- Pushes a marked cassette sideways off a 30 degree lane and onto a chute, and keeps the next one back while it is out.
- Datum: the lane's floor; x along the push from the lane's left wall, a up the slope from the lip that the cassette rests on, h off the floor.
- Cassette: 40 (a) x 28 (x) x 6.2, acetal. The lane is 29 wide.
- At home nothing may stand past x 0. The stroke is 52 mm.
- Drive arm: face at x -53 at home, two M3 screws at a 10 and 30, h 6.
- The chute starts at x 47, with its surface at h -1.7. The cassette must end up outside the tower wall's outer face, x 50.
- Push 10 N, 15 N at a jam.
- 200 a year.

The length follows from both ends of the stroke. At home the front stands at x -1, out of the lane. After 52 mm it must be past x 50, so a 52 mm block on the arm's face reaches x 51. Its root is then at x -1, and the block bars the whole lane against the next cassette.

Acetal rubs on the cassette without marking it, and needs no coating. It is milled round from plate, turned over and faced; the two M3 threads, 8 mm deep, are made in a jig.

The block covers a 2 to 38, 2 mm clear of the lip. It is 9 mm thick and runs 1.5 mm over the lane. On the lower chute the cassette's top is at h 4.5. The underside has a 1 mm chamfer, so the full face starts at h 2.5 and still bears on 2 mm of the cassette.

The part in CadQuery (millimetres):

```python
"""Pusher block. It sweeps the lane; while it is out, its uphill side holds back the next cassette.
Here x starts at the root, on the arm's face (the brief's x -53 at home); y is the brief's a + 2, and z is its h."""

import cadquery as cq

PUSHER_L, PUSHER_SECTION, PUSHER_SCREWS, PUSHER_LEAD_IN = 52, (4, 40, 1.5, 10.5), (12, 32), 1
PITCH = {2: 0.4, 3: 0.5, 4: 0.7, 5: 0.8}


def tapped(body, places, d, depth):
    """Blind threads, drilled four pitches deeper."""
    holes = cq.Workplane("YZ").pushPoints(places)
    thread = holes.circle(d / 2).extrude(depth)
    drill = holes.circle((d - PITCH[d]) / 2).extrude(depth + 4 * PITCH[d])
    return body.cut(thread).cut(drill)


a0, a1, h0, h1 = PUSHER_SECTION
pusher = (
    cq.Workplane("XY", origin=(0, a0, h0))
    .box(PUSHER_L, a1 - a0, h1 - h0, centered=False)
    .edges("|Z and <X").fillet(2)
    .edges("|Z and >X").fillet(3)
    .faces("<Z").edges().chamfer(PUSHER_LEAD_IN)
)
pusher = tapped(pusher, [(a, (h0 + h1) / 2) for a in PUSHER_SCREWS], 3, 8)

result = pusher
```
